- Upper skin of a camera multirotor; covers the electronics on its upper deck.
- Datum: aircraft centre, z up, nose towards −y, in mm.
- Meets the lower skin at z = 35, on this half outline, mirrored in x: (160, −575), (190, −535), (255, −60), (255, 110), (190, 315), (135, 355).
- Fixed by M3 screws to six bracket nuts at z = 46.5: (±197, −468), (±240, −155), (±234, 171). Bracket faces lean 4° inward. The brackets stand on an aluminium deck.
- Two more M3 screws enter posts at (±62, −326, 170), whose tops slope 19.5° up towards the tail.
- Must clear a radio, 90 × 176, centred at (105, −200), top at 124; a converter, 92 × 208, at (108, 14), top at 122; and a 60 mm receiver at (−63, −400), top at 114.
- The converter's fins need open air on the +x side.
- Nothing above z = 260.
- Outdoors, −10 to 40 °C; 100 a year, with little money for tooling.

A 930 mm cover at 100 a year does not pay for an injection mould, so I form ASA sheet over a plug. ASA stands sunlight without paint. The wall is 1.2 mm.

The side walls lean inward 4°, which matches the brackets and lets the skin lift off the plug. Above them, flat shoulders run up to a rounded roof. The folds between the flats stiffen the thin sheet, and their 5 mm outer radius keeps it from thinning at sharp edges.

One opening about 630 mm long on the +x side leaves the converter and radio in open air. It is cut along a single direction, 35° off vertical, so one tilted fixture serves for the whole edge. Its corners have a 9 mm radius so that cracks do not start there.

Two round 3.4 mm holes and six slots take the M3 screws, each square to the skin over its nut or post. The lower edge stops 0.25 mm above the seam plane. A panel line 0.4 mm deep crosses the nose.

Eight round holes would not allow for cold and heat. ASA moves about 0.072 mm per metre and kelvin more than the aluminium deck. Between the front and rear bracket screws, 639 mm apart, that makes 0.639 × 0.072 × 30 = 1.4 mm from 20 down to −10 °C, and round holes would give only 0.4 mm. So only the pair at y = −155 is round, and keeps the skin in place; the other six are slots 3.4 mm wide and 6 mm long, running fore and aft. At the farthest, 326 mm from that pair, the skin moves 0.326 × 0.072 × 30 = 0.7 mm, and a slot gives its 3 mm screw 1.5 mm each way. The 5.7 mm screw heads do not cover such a slot, so each gets a 7 mm washer. The screws are then done up only snug, so that the skin can slide. A dry nylon patch on their threads keeps them from working loose; liquid thread locker can crack ASA.

The model, in CadQuery:

```python
"""Canopy."""

import math
import cadquery as cq

CLEAR = {3: 3.4, 4: 4.5, 6: 6.6}
SOCKET = 64
SEAM, SEAM_GAP, SKIN, SKIN_R = 35, 0.5, 1.2, 5
DECK_T = 1.5
DECK_TOP = SOCKET / 2 + DECK_T
NOSE, TAIL = -575, 355
PLAN = [(0, NOSE), (160, NOSE), (190, -535), (255, -60), (255, 110), (190, 315), (135, TAIL), (0, TAIL)]
CANOPY_DRAFT = 4
ROOF, CROWN = [(NOSE, 46), (-250, 216), (215, 138), (TAIL, 60)], 450
SHOULDERS = [((160, NOSE, 50), (209, -400, 85), (135, -360, 158)), ((209, -400, 85), (252, -60, 78), (112, -200, 203)),
             ((252, -60, 78), (252, 110, 78), (130, 100, 160)), ((252, 110, 72), (188, 315, 56), (140, 215, 138))]
OPENING_TILT, OPENING_R = 35, 9  # the side opening is cut from this far off upright
OPENING = [(86, -442, 115), (138, -484, 92), (185, -442, 82), (212, -300, 86), (231, 11, 90), (150, 152, 143), (120, -8, 176), (85, -167, 200)]
BRACKETS = [(2, 0.14), (2, 0.8), (4, 0.3)]  # wall of PLAN and the share along it
BRACKET_NUT = 13
NOSE_SEAM, NOSE_SEAM_SLOPE = (280, 1.5, 0.4), 17  # the panel line across the nose lies where the roof climbs at this angle
NOSE_POST_X = 62
NOSE_POST_SLOPE = 19.5
ROUND_HOLES = (1, 4)  # among the canopy's screws, those of the middle brackets, which keep the skin in place
SLOT_L = 6  # the other screws' slots let the skin grow and shrink along the deck

OPENING_PLANE = cq.Plane.XY().rotated((0, OPENING_TILT, 0))


def beyond(origin, normal):
    """A block that fills the side of a plane its normal points to."""
    return cq.Workplane(cq.Plane(origin, normal=normal)).box(3000, 3000, 1500, centered=(True, True, False))


def facet(a, b, c):
    a, b, c = cq.Vector(*a), cq.Vector(*b), cq.Vector(*c)
    normal = (b - a).cross(c - a).normalized()
    return a, normal if normal.dot(a - cq.Vector(0, 0, SEAM)) > 0 else -normal


def wall_normal(k):
    (x0, y0), (x1, y1) = PLAN[k], PLAN[k + 1]
    return cq.Vector(y1 - y0, x0 - x1, 0).normalized()


def faceted():
    """The -x half of the canopy's sharp block, one edge radius inside the skin."""
    lean = cq.Vector(0, 0, math.tan(math.radians(CANOPY_DRAFT)))
    planes = [(cq.Vector(*PLAN[k], SEAM), (wall_normal(k) + lean).normalized()) for k in range(len(PLAN) - 1)]
    planes += [facet(*points) for points in SHOULDERS]
    planes = [(cq.Vector(-p.x, p.y, p.z), cq.Vector(-n.x, n.y, n.z)) for p, n in planes]
    (y0, z0), (y1, z1) = ROOF[:2]
    ahead = (y0 + (y0 - y1) * 0.4, z0 + (z0 - z1) * 0.4)
    side = (
        cq.Workplane("YZ")
        .polyline([ahead, (TAIL + 45, ahead[1]), *ROOF[:0:-1]])
        .close()
        .offset2D(-SKIN_R, "intersection")
        .val()
    )
    side = side.fillet2D(CROWN, [max(side.Vertices(), key=lambda v: v.Z)])
    block = cq.Workplane("YZ").add(side).toPending().extrude(-300)
    for point, normal in planes:
        block = block.cut(beyond(point - normal * SKIN_R, normal))
    return cq.Workplane(obj=block.solids().val())


def skin():
    """The canopy's skin down to the seam, drawn as one half and mirrored."""
    block = faceted()
    outer = block.faces(">X").shell(SKIN_R)
    inner = block.faces(">X").shell(SKIN_R - SKIN)
    below = beyond(cq.Vector(0, 0, SEAM + SEAM_GAP / 2), cq.Vector(0, 0, -1))
    return outer.cut(inner).cut(below).mirror("YZ", union=True)


def opening():
    points = [OPENING_PLANE.toLocalCoords(cq.Vector(*p)) for p in OPENING]
    outline = [(p.x, p.y) for p in points]
    return cq.Sketch().polygon(outline + outline[:1]).vertices().fillet(OPENING_R)


def bracket_screws():
    """The canopy's outer face at the nut of each bracket; z points out and y runs fore and aft."""
    draft = math.radians(CANOPY_DRAFT)
    places, inset = [], SKIN / math.cos(draft) - (SEAM - DECK_TOP) * math.tan(draft)
    up = cq.Vector(0, 0, 1)
    for side in (1, -1):
        for k, share in BRACKETS:
            n = wall_normal(k)
            start, end = cq.Vector(*PLAN[k], 0), cq.Vector(*PLAN[k + 1], 0)
            p = start + (end - start) * share - n * inset
            heel = cq.Vector(side * p.x, p.y, DECK_TOP)
            outward = cq.Vector(side * n.x, n.y, 0)
            down = outward * math.sin(draft) - up * math.cos(draft)
            normal = outward * math.cos(draft) + up * math.sin(draft)
            places.append(cq.Plane(heel - down * BRACKET_NUT + normal * SKIN, down, normal))
    return places


def on_crown(x, slope):
    """A place on the canopy's outer face, where its crown climbs at an angle; z points out."""
    front, back = (math.atan2(z1 - z0, y1 - y0) for (y0, z0), (y1, z1) in zip(ROOF, ROOF[1:3]))
    radius, mean, slope = CROWN + SKIN_R, (front + back) / 2, math.radians(slope)
    centre = cq.Vector(x, *ROOF[1]) - cq.Vector(0, -math.sin(mean), math.cos(mean)) * (radius / math.cos(front - mean))
    normal = cq.Vector(0, -math.sin(slope), math.cos(slope))
    return cq.Plane(centre + normal * radius, cq.Vector(1, 0, 0), normal)


NOSE_SCREWS = [on_crown(s * NOSE_POST_X, NOSE_POST_SLOPE) for s in (1, -1)]
NOSE_SEAM_FLOOR = on_crown(0, NOSE_SEAM_SLOPE).origin - cq.Vector(0, 0, NOSE_SEAM[2])

canopy = (
    skin()
    .cut(cq.Workplane(OPENING_PLANE).placeSketch(opening()).extrude(400))
    .cut(cq.Workplane("XY").box(*NOSE_SEAM[:2], 2, centered=(True, True, False)).translate(NOSE_SEAM_FLOOR))
)
for k, place in enumerate(bracket_screws() + NOSE_SCREWS):
    screw = cq.Workplane(place).workplane(offset=1)
    if k in ROUND_HOLES:
        screw = screw.circle(CLEAR[3] / 2)
    else:
        screw = screw.slot2D(SLOT_L, CLEAR[3], 90)  # each place's y runs fore and aft
    canopy = canopy.cut(screw.extrude(-4))

result = canopy
```
